First-stage wheel for a robot's forearm gearbox. It sits on a shaft, against a stop at z = 0; the next bearing's inner ring follows at z = 19 and must be clamped by the wheel's hub without the hub touching the outer ring.

The seat is 25.05 across, with a key 8 wide that stands 3 proud. The motor's pinion has 14 teeth of module 1.5, shift +0.3, thinned by 0.05, and runs from z 2 to 21 on an axis 79.5 away. A large gear of the second stage turns close by: its face lies at z −1.5 and it overlaps your wheel. The housing is free to a radius of 73 round your shaft.

Torque reaches 280 Nm, both ways. Teeth are not ground after hardening, so leave 0.12 mm of backlash or more in the mesh. Splash oil; 300 a year.

With 14 teeth on the pinion and 79.5 between axes, the wheel has 92 teeth, shifted by −0.3 to balance the pinion. Its tip circle of 140 leaves 3 mm to the housing.

The teeth run from z 3 to 18, inside the pinion's width. The 3 mm hub in front, 40 across, keeps them 4.5 mm from the second-stage gear. Behind, the hub is 34 across, so it presses on the bearing's inner ring only.

The body is a solid disc, which makes the shrink fit strong. A bore of 25.00 on the 25.05 seat gives about 200 MPa of pressure. Over 15 mm and with a friction of 0.15 that grips with some 400 Nm, above the 280 needed, and the key is a second safeguard.

At peak the teeth carry 280 / 0.069 = 4.1 kN, so the wheel is 16MnCr5, hobbed and case hardened, with its bore ground. The teeth are thinned by 0.09, which makes 0.14 mm of backlash.

The model, in build123d:

```python
"""Wheel 4."""

import math
from collections import namedtuple
from build123d import *

LEAD_IN = 1
PITCH = {3: 0.5, 4: 0.7, 5: 0.8, 6: 1, 8: 1.25, 10: 1.5, 12: 1.75, 16: 2, 20: 2.5, 24: 3}
CENTRE = (0, 0)
Bore = namedtuple("Bore", "side at d floor top core mouth", defaults=(0, None))  # core: diameter left standing; mouth: level of a seat's lead-in
Flat = namedtuple("Flat", "side box floor top corner turn", defaults=(11, 0))
Holes = namedtuple("Holes", "side at d top depth kind pitch", defaults=("drill", None))  # kind: drill, tap, ream, flat, pin (blind, reamed in a jig)
RUN_OUT_PLAY, QUENCH_GROWTH = 0.04, 0.001  # off the teeth on axes 4 and 5: for run-out and the centres' error, and for a wheel that grows by this share
Gear = namedtuple("Gear", "module teeth shift start end backlash helix", defaults=(0,))


def polar(radius, angle, about=CENTRE):
    return about[0] + radius * math.cos(math.radians(angle)), about[1] + radius * math.sin(math.radians(angle))


def xyz(axis, at, level):
    return {"x": (level, at[0], at[1]), "y": (at[0], level, at[1]), "z": (at[0], at[1], level)}[axis[-1]]


def sense(side):
    return -1 if side[0] == "-" else 1


def corners(points):
    """An outline from its corners (a, b) or (a, b, radius), as the circles that it wraps."""
    circles = []
    for before, here, after in zip([points[-1], *points], points, [*points[1:], points[0]]):
        corner, radius = Vector(*here[:2]), here[2] if len(here) > 2 else 0
        back, on = (Vector(*before[:2]) - corner).normalized(), (Vector(*after[:2]) - corner).normalized()
        turn = on.cross(back).Z
        centre = corner + (back + on) * (radius / abs(turn)) if radius else corner
        circles.append((centre.X, centre.Y, math.copysign(radius, turn)))
    return circles


def box(a0, a1, b0, b1, radius=0):
    return corners([(a0, b0, radius), (a1, b0, radius), (a1, b1, radius), (a0, b1, radius)])


def sketch(outline, place):
    """The face inside a belt of lines and arcs round circles (a, b, radius); a negative radius is a hollow corner."""
    pairs = list(zip(outline, [*outline[1:], outline[0]]))
    normals = [math.degrees(math.atan2(q[1] - p[1], q[0] - p[0]) - math.acos((p[2] - q[2]) / math.dist(p[:2], q[:2]))) for p, q in pairs]
    edges = []
    for (p, q), arrive, leave in zip(pairs, [normals[-1], *normals], normals):
        if p[2]:
            sweep_angle = (leave - arrive) % 360 - (360 if p[2] < 0 else 0)
            edges.append(Edge.make_three_point_arc(*(place(polar(p[2], arrive + sweep_angle * k / 2, p)) for k in range(3))))
        edges.append(Edge.make_line(place(polar(p[2], leave, p)), place(polar(q[2], leave, q))))
    return Face(Wire(edges))


def section(axis, outline, level):
    return sketch(outline, lambda at: xyz(axis, at, level))


def prism(axis, outline, start, end, mode=Mode.ADD):
    return extrude(section(axis, outline, start), abs(end - start), dir=xyz(axis, CENTRE, math.copysign(1, end - start)), mode=mode)


def revolved(axis, profile, at=CENTRE, mode=Mode.ADD):
    """A profile of (radius, level[, corner radius]) turned about an axis."""
    face = sketch(corners(profile), lambda p: xyz(axis, (at[0], at[1] - p[0]), p[1]))
    return revolve(face, Axis(xyz(axis, at, 0), xyz(axis, CENTRE, 1)), mode=mode)


def tap_drill(holes):
    """Diameter and depth of the hole under a thread."""
    pitch = holes.pitch or PITCH[holes.d]
    return holes.d - pitch, holes.depth + 2 * pitch


def reamer_drill(holes):
    return round(holes.d - 0.3, 2), holes.depth + 1


def flat_outline(flat):
    middle = (sum(flat.box[:2]) / 2, sum(flat.box[2:]) / 2)
    return [(*polar(b - middle[1], flat.turn + 90, polar(a - middle[0], flat.turn, middle)), radius) for a, b, radius in box(*flat.box, flat.corner)]


def bore_profile(bore):
    out, wall = sense(bore.side), bore.d / 2
    if bore.mouth is None:
        upper = [(wall, bore.top), (bore.core / 2, bore.top)]
    else:
        upper = [(wall, bore.mouth - out * LEAD_IN), (wall + 2 * LEAD_IN, bore.mouth + out * LEAD_IN), (bore.core / 2, bore.mouth + out * LEAD_IN)]
    return [(bore.core / 2, bore.floor), (wall, bore.floor), *upper]


def hole_profile(holes):
    profile = [(0, holes.top)]
    for d, depth in [(holes.d, holes.depth)] + ([tap_drill(holes)] if holes.kind == "tap" else [reamer_drill(holes)] if holes.kind == "ream" else []):
        profile += [(d / 2, profile[-1][1]), (d / 2, holes.top - sense(holes.side) * depth)]
    return [*profile, (0, profile[-1][1] - sense(holes.side) * 0.3 * holes.d * (holes.kind == "pin"))]


def machine(cuts):
    """Faces and bores first, then the holes."""
    faces = [prism(cut.side, flat_outline(cut), cut.floor, cut.top, Mode.PRIVATE) for cut in cuts if isinstance(cut, Flat)]
    bores = [revolved(cut.side, bore_profile(cut), cut.at, Mode.PRIVATE) for cut in cuts if isinstance(cut, Bore)]
    holes = [revolved(cut.side, hole_profile(cut), at, Mode.PRIVATE) for cut in cuts if isinstance(cut, Holes) for at in cut.at]
    for features in (faces + bores, holes):
        if features:
            add(features, mode=Mode.SUBTRACT)


def stepped(start, steps, edge=0.5, inside=False, sharp=None):
    """A lathe profile (radius, level) from steps of (diameter, end level); edges are chamfered, but for those of one diameter."""
    way, profile = -1 if inside else 1, []
    for k, (d, end) in enumerate(steps):
        proud = [d not in (0, sharp) and (not 0 <= n < len(steps) or way * (d - steps[n][0]) > 2 * edge) for n in (k - 1, k + 1)]
        profile += [(d / 2 - way * edge, start), (d / 2, start + edge)] if proud[0] else [(d / 2, start)]
        profile += [(d / 2, end - edge), (d / 2 - way * edge, end)] if proud[1] else [(d / 2, end)]
        start = end
    return profile


Turned = namedtuple("Turned", "start outside inside", defaults=((),))  # steps of (diameter, end level) along z


def turned(shape, sharp=None):
    bore = stepped(shape.start, shape.inside or [(0, shape.outside[-1][1])], inside=True)
    revolved("z", stepped(shape.start, shape.outside, sharp=sharp) + bore[::-1])


KEYS = {19: (6, 2.5), 24: (8, 3), 25: (8, 3), 32: (10, 3), 40: (12, 3), 110: (16, 4)}  # shaft: key's width, height over the shaft
KEY_PLAY = 0.3


def slant(gear):
    """How much longer a size is round a helical gear than square to its teeth."""
    return 1 / math.cos(math.radians(gear.helix))


def pitch_circle(gear):
    return gear.module * gear.teeth * slant(gear)


def tip(gear):
    return gear.module * (gear.teeth * slant(gear) + 2 + 2 * gear.shift)


def tooth_outline(gear):
    """Involute teeth of 20 degrees, the first on +x."""
    pressure, pitch_radius = math.atan(math.tan(math.radians(20)) * slant(gear)), pitch_circle(gear) / 2
    base, outer = pitch_radius * math.cos(pressure), tip(gear) / 2
    root = tip(gear) / 2 - 2.25 * gear.module
    involute = lambda angle: math.tan(angle) - angle
    thickness = gear.module * (slant(gear) * math.pi / 2 + 2 * gear.shift * math.tan(pressure)) - gear.backlash
    half = lambda r: math.degrees(thickness / 2 / pitch_radius + involute(pressure) - involute(math.acos(min(base / r, 1))))
    foot, step, edges = max(base, root), 360 / gear.teeth, []
    flared = half(foot) + math.degrees(0.12 * (foot - root) / root)
    flank = [foot + (outer - foot) * (k / 5) ** 1.5 for k in range(6)]
    for middle in (k * step for k in range(gear.teeth)):
        for hand in (-1, 1):
            edges.append(Edge.make_spline([Vector(polar(r, middle + hand * half(r))) for r in flank]))
            if foot > root:
                edges.append(Edge.make_line(polar(root, middle + hand * flared), polar(foot, middle + hand * half(foot))))
        edges.append(Edge.make_three_point_arc(*(polar(outer, middle + k * half(outer)) for k in (-1, 0, 1))))
        edges.append(Edge.make_three_point_arc(*(polar(root, middle + a) for a in (flared, step / 2, step - flared))))
    return Wire(edges)


def keyway(shaft, start, end):
    width, height = KEYS[shaft]
    prism("z", box(0, shaft / 2 + height + KEY_PLAY, -width / 2, width / 2), start, end, Mode.SUBTRACT)


def wrist_gear(module, teeth, shift, start, end):
    return Gear(module, teeth, shift, start, end, round(RUN_OUT_PLAY + QUENCH_GROWTH * module * teeth * math.tan(math.radians(20)), 2))


WHEEL_SEAT = 25
WHEEL_HUB = 19
WHEEL_4_GEAR = wrist_gear(1.5, 92, -0.3, 3, 18)
WHEEL_4 = Turned(0, [(40, WHEEL_4_GEAR.start), (tip(WHEEL_4_GEAR), WHEEL_4_GEAR.end), (34, WHEEL_HUB)], [(WHEEL_SEAT, WHEEL_HUB)])
blank = WHEEL_4
gear = WHEEL_4_GEAR
keyed = WHEEL_SEAT
cuts = ()

rim = tip(gear) - 5 * gear.module
with BuildPart() as piece:
    turned(blank._replace(outside=[(rim if d == tip(gear) else d, end) for d, end in blank.outside]), sharp=rim)
    if keyed:
        keyway(keyed, blank.start, blank.outside[-1][1])
    machine(cuts)
    teeth, width = Face(tooth_outline(gear), [Wire.make_circle(rim / 2 - 1)]).moved(Pos(0, 0, gear.start)), gear.end - gear.start
    if gear.helix:
        teeth = teeth.fillet_2d(0.45 * gear.module, teeth.outer_wire().vertices().sort_by_distance((0, 0, gear.start))[:2 * gear.teeth])
        twist = math.degrees(2 * width * math.tan(math.radians(gear.helix)) / pitch_circle(gear))
        add(Solid.extrude_linear_with_rotation(teeth.rotate(Axis.Z, -twist / 2), (0, 0, gear.start), (0, 0, width), twist))
    else:
        extrude(teeth, width, dir=(0, 0, 1))

result = piece.part
```
